A telescope's sunshade looks at cold space, while the deck below it is kept warm. Twelve feet in a circle carry the shade and should pass as little heat as possible.

Datum: the telescope's axis, on the deck's upper face.

- Deck: flat aluminium, open inside radius 508. The feet are glued to it.
- Shade: a rolled aluminium cylinder, radius 514 to 515.5, whose lower edge stands 10 mm above the deck.
- A blanket hangs round the outside at radius 520, down to the deck.
- Shade, rim and blanket weigh 6.5 kg. Launch gives 8 g in any direction.
- No screws through the shade, and nothing inside radius 508.
- Twelve a year, all alike.

Heat decides the material. Phenolic laminate conducts about 0.3 W/m K, some 500 times less than aluminium, and still carries load.

Each foot is an L, milled from a block 30 mm wide, 30 mm tall and 11.5 mm deep, which fits between the deck's opening and the blanket. The shade's edge sits on a step 10 mm up. Behind it a lip about 4 mm thick rises another 20 mm. The lip's face is milled to a radius of 515.55 mm, so the rolled sheet beds against it with 0.05 mm for glue.

Even if the whole 345 mm² base conducted, twelve feet would pass only 12 × 0.3 × 345e-6 / 0.010 = 0.12 W/K.

At 8 g the shade pulls with 6.5 × 78.5 = 510 N, about 43 N a foot on average. The lip offers 600 mm² of glue, so the stress there stays far below 1 MPa.

The glue under the base works harder, because the shade pulls at the lip's middle, 20 mm up, and tips the foot. Should one foot take twice the average, 85 N straight outward, the base's edge sees 85 × 20 / (30 × 11.5² / 6) = 2.6 MPa. A structural epoxy on clean, roughened faces holds well over 10 MPa.

CAD program (FreeCAD, mm):

```python
"""Shade foot."""

import FreeCAD as App
import Part
from FreeCAD import Vector

BOND = 0.1
SHADE_R = 514
SHADE_T = 1.5
SHADE_GAP = 10
SHADE_RIM_R = SHADE_R + 6
SHADE_FOOT_H = 30
MIRROR_R = 500


def block(xs, ys, zs):
    return Part.makeBox(xs[1] - xs[0], ys[1] - ys[0], zs[1] - zs[0],
                        Vector(xs[0], ys[0], zs[0]))


def rounds(d, z0, z1):
    cylinder = Part.makeCylinder(d / 2, z1 - z0, Vector(0, 0, z0))
    # Keep the seam on the -x side, clear of the foot
    return cylinder.rotated(Vector(0, 0, 0), Vector(0, 0, 1), 180)


foot = block((MIRROR_R + 8, SHADE_RIM_R - 0.5), (-15, 15), (0, SHADE_FOOT_H))
foot = foot.cut(rounds(2 * (SHADE_R + SHADE_T) + BOND, SHADE_GAP, SHADE_FOOT_H))

result = foot.removeSplitter()
Part.show(result)
```
